This is the middle bone of a mechanical index finger. Datum: its lower hinge axis, y toward the back of the finger, z toward the tip; mm.

- Lower hinge: it straddles a tongue 7.4 wide with a 2 mm end radius, on a pin 1.99 across and 12 long. It bends 86°.
- A pull link 6 wide works it through a 1.99 pin at y −3.9, z 4.2. That pin is 13 long, with 4 mm clips starting 5.1 either side of centre. They are pushed on from the palm side. Beyond the pin the link ends in an eye of 1.85 mm radius, at y −3.2, z 8.3 with the finger straight. At full bend this eye has swung to y 0.2, z 4.5.
- Upper hinge at z 23: the fingertip straddles it with cheeks 7.6 apart and bends 60°. Its 1.99 pin is held by a clip 0.4 thick at mid-width.
- A link 3 wide runs from that eye to the fingertip and passes the upper hinge on the palm side.
- The pull link gives 12 N in use, about 65 N if the finger jams.
- Seen bare, indoors. 20 are needed yearly.

Links have to run inside this piece, so it is a channel open to the palm. It is milled from 7075 aluminium bar in four set-ups, tumbled and nickel plated.

The body is 12 mm wide, so the hinge pin's ends lie flush. The channel is 7.6 mm, so the lower tongue has 0.1 mm on each side. That leaves cheeks of 2.2 mm, with a pocket 1.1 mm deep in each.

At the top a 7.4 mm tongue enters the fingertip. Its eye has a 2 mm radius round a 2 mm hole, a 1 mm wall. A slit 0.5 mm wide takes the pin's clip.

Round the link pin the sides are recessed to 5.05 mm from the centre and open toward the palm, so the clips slide on. Inside its countersink each cheek still bears on 0.95 mm of pin: 65 / (2 × 2 × 0.95) = 17 MPa in a jam. The back is open at its lower end, where the pull link's eye swings through to y 2.1, and has a small window.

CAD program (CadQuery, mm):

```python
"""Medium second segment."""

from math import acos, atan2, cos, hypot, sin

import cadquery as cq

LEAD_IN = 0.3
LENGTH = 23
SECOND_PIN = (-3.9, 4.2)  # pull link's pin, from the lower hinge
PIN_HOLE = 2
RECESS_X, RECESS_W = 5.05, 4.4
SLIT_W, SLIT_DEPTH = 0.5, 4.2
EYE_R = 2
WIDTH = 12
CHANNEL = 7.6
TONGUE = 7.4
BACK, WEB_Y, EDGE_R = EYE_R, 0.8, 1.5
END_GAP = 2.3  # a cheek's back corner stops so far short of the next hinge
CORNER_R = 1.2
MILL_R = 1.5  # inside corners keep the cutter's radius
POCKET_DEPTH, POCKET_R = 1.1, 1.1
WINDOW_W = 6.4
SECOND_ROOT, SECOND_END, SECOND_WALL = (-7.4, 5), (-7, -7), 4.6
SECOND_POCKET, SECOND_POCKET_END = [(0, 7.6), (-5, 7.6)], [(-5, -7.4), (0, -5.2)]
SECOND_BRIDGE, SECOND_WINDOW = (8.4, 9.8), 13.6
BLOCK = 16


def beyond(pair, length):
    """A place given from a hinge that lies so far up the digit."""
    return pair[0], pair[1] + length


def tangent_point(point, radius):
    """Where the line from a point touches an eye round the origin."""
    angle = atan2(point[1], point[0]) + acos(radius / hypot(*point))
    return radius * cos(angle), radius * sin(angle)


def groove(width, z0, z1, y0, y1):
    """A milled way along the middle of a digit's piece."""
    return (
        cq.Workplane("XY")
        .box(width, y1 - y0, z1 - z0, centered=(True, False, False))
        .translate((0, y0, z0))
        .edges("|Y")
        .fillet(MILL_R)
    )


def pin_hole(at, mouth):
    """A hole along x, countersunk where it comes out at x = mouth."""
    over = 0.1
    r = PIN_HOLE / 2
    end, wide = mouth + over, r + LEAD_IN + over
    return (
        cq.Workplane("XY", origin=(0, *at))
        .polyline([
            (-end, 0), (-end, wide), (-mouth + LEAD_IN, r),
            (mouth - LEAD_IN, r), (end, wide), (end, 0),
        ])
        .close()
        .revolve(360, (0, 0, 0), (1, 0, 0))
    )


corner = beyond(SECOND_END, LENGTH)

# A segment's body: between its back and a palm edge through two points, the four long edges rounded.
slope = (corner[0] - SECOND_ROOT[0]) / (corner[1] - SECOND_ROOT[1])
ends = (-2 * EYE_R, LENGTH)
bar = (
    cq.Workplane("YZ")
    .polyline([
        (BACK, ends[0]),
        (BACK, ends[1]),
        *[(SECOND_ROOT[0] + slope * (z - SECOND_ROOT[1]), z) for z in ends[::-1]],
    ])
    .close()
    .extrude(WIDTH / 2, both=True)
    .edges("not(<Z or >Z)")
    .fillet(EDGE_R)
)

profile = (
    cq.Workplane("YZ")
    .moveTo(BACK + 1, 0)
    .lineTo(EYE_R, 0)
    .threePointArc((0, -EYE_R), tangent_point(SECOND_ROOT, EYE_R))
    .lineTo(*SECOND_ROOT)
    .lineTo(*corner)
    .lineTo(BACK, LENGTH - END_GAP)
    .lineTo(BACK + 1, LENGTH - END_GAP)
    .close()
    .extrude(BLOCK / 2, both=True)
    .edges("|X")
    .filter(lambda e: e.Center().y < -6)
    .fillet(CORNER_R)
)

second = (
    bar.intersect(profile)
    .cut(groove(CHANNEL, -BLOCK, LENGTH - SECOND_WALL, -BLOCK, WEB_Y))
    .cut(groove(CHANNEL, 0, 2 * LENGTH, -BLOCK, -EYE_R))
    .cut(groove(CHANNEL, -BLOCK, SECOND_BRIDGE[0], 0, BLOCK))
    .cut(groove(WINDOW_W, SECOND_BRIDGE[1], SECOND_WINDOW, 0, BLOCK))
)

# The end of a tongue: its rim is chamfered to enter the next segment, and it is slit for the hinge pin's clip.
half = TONGUE / 2
tongue = cq.Workplane("XY").box(TONGUE, 2 * EYE_R, SECOND_WALL).translate((0, 0, LENGTH - SECOND_WALL / 2))
eye = cq.Workplane("YZ", origin=(0, 0, LENGTH)).circle(EYE_R).extrude(half, both=True)
second = second.union(tongue).union(eye)
for side in (-1, 1):
    rim = (
        cq.Workplane("XY", origin=(0, 0, LENGTH))
        .polyline([
            (side * half, EYE_R - LEAD_IN),
            (side * half, EYE_R + LEAD_IN),
            (side * (half - 2 * LEAD_IN), EYE_R + LEAD_IN),
        ])
        .close()
        .revolve(180, (0, 0, 0), (1, 0, 0))
    )
    second = second.cut(rim)
slit = (
    cq.Workplane("XY")
    .box(SLIT_W, 2 * BLOCK, SLIT_DEPTH + BLOCK, centered=(True, True, False))
    .translate((0, 0, LENGTH - SLIT_DEPTH))
)
second = second.cut(slit).cut(pin_hole((0, LENGTH), half))

pocket = (
    cq.Workplane("YZ", origin=(WIDTH / 2 - POCKET_DEPTH, 0, 0))
    .polyline(SECOND_POCKET + [beyond(p, LENGTH) for p in SECOND_POCKET_END])
    .close()
    .extrude(WIDTH / 2 + POCKET_DEPTH)
    .edges("|X")
    .fillet(POCKET_R)
)

# Sinks a link pin's clips; open to one edge, so that they slide on.
recess = (
    cq.Workplane("YZ", origin=(RECESS_X, 0, 0))
    .center(SECOND_PIN[0] - 4, SECOND_PIN[1])
    .slot2D(8 + RECESS_W, RECESS_W)
    .extrude(BLOCK - RECESS_X)
)

for tool in (pocket, recess):
    second = second.cut(tool).cut(tool.mirror("YZ"))

second = second.cut(pin_hole((0, 0), WIDTH / 2)).cut(pin_hole(SECOND_PIN, RECESS_X))

result = second
```
